A postcard passes between an inked drum and this roller, which backs it while it is printed. The drum's face has a radius of 45 mm, and the two axes are fixed 56.5 mm apart, so the pressure has to come from the roller's own give: about 30 N across a card 82.55 mm wide. Pad, stencil and card together are 0.85 mm thick, and play in the bearings takes up 0.2 mm. With no pad fitted, the roller must not touch the drum. It sits permanently on a brass tube, 8 mm outside and 97 mm long, which turns on an axle. The ink field is 83 mm wide, and the ink is oil-based. Yearly need: 12,000.

With 56.5 − 45 = 11.5 mm between the roller's axis and the bare drum, a radius of 11.3 mm leaves 0.2 mm clear. The diameter is therefore 22.6 mm. The 0.85 mm pack is then squeezed by 0.65 mm, or 0.45 once the play is taken up. The rubber is 7.3 mm thick, so a soft grade of about 30 Shore A should give some 30 N; that has to be tested.

Nitrile is chosen because oil-based ink would swell natural rubber. The length of 92 mm covers the ink field with 4.5 mm over at each end. It also leaves 2.5 mm of bare tube at both ends, by which the mould centres the core.

An error of 0.1 mm in radius is more than a fifth of the squeeze, and moulded rubber shrinks unevenly. The roller is therefore vulcanised oversize on its tube and trued with the tube held by its bare ends.

The model, in OpenSCAD:

```openscad
// Roller.

$fn = 96;

DRUM_Z = 84;
ROLLER_Z = 27.5;
CARD_T = 0.25;
DRUM_R = 45;
// the user fits pad and stencil; the bearings' play takes 0.2 of the squeeze
PAD_T = 0.5;
STENCIL_T = 0.1;
SQUEEZE = 0.65;
ROLLER_D = 2 * (DRUM_Z - ROLLER_Z - DRUM_R - PAD_T - STENCIL_T - CARD_T + SQUEEZE);
ROLLER_L = 92;
ROLLER_CORE_D = 8;

module roller(d, bore, length) {
    linear_extrude(height = length)
        difference() {
            circle(d = d);
            circle(d = bore);
        }
}

roller(d = ROLLER_D, bore = ROLLER_CORE_D, length = ROLLER_L);
```
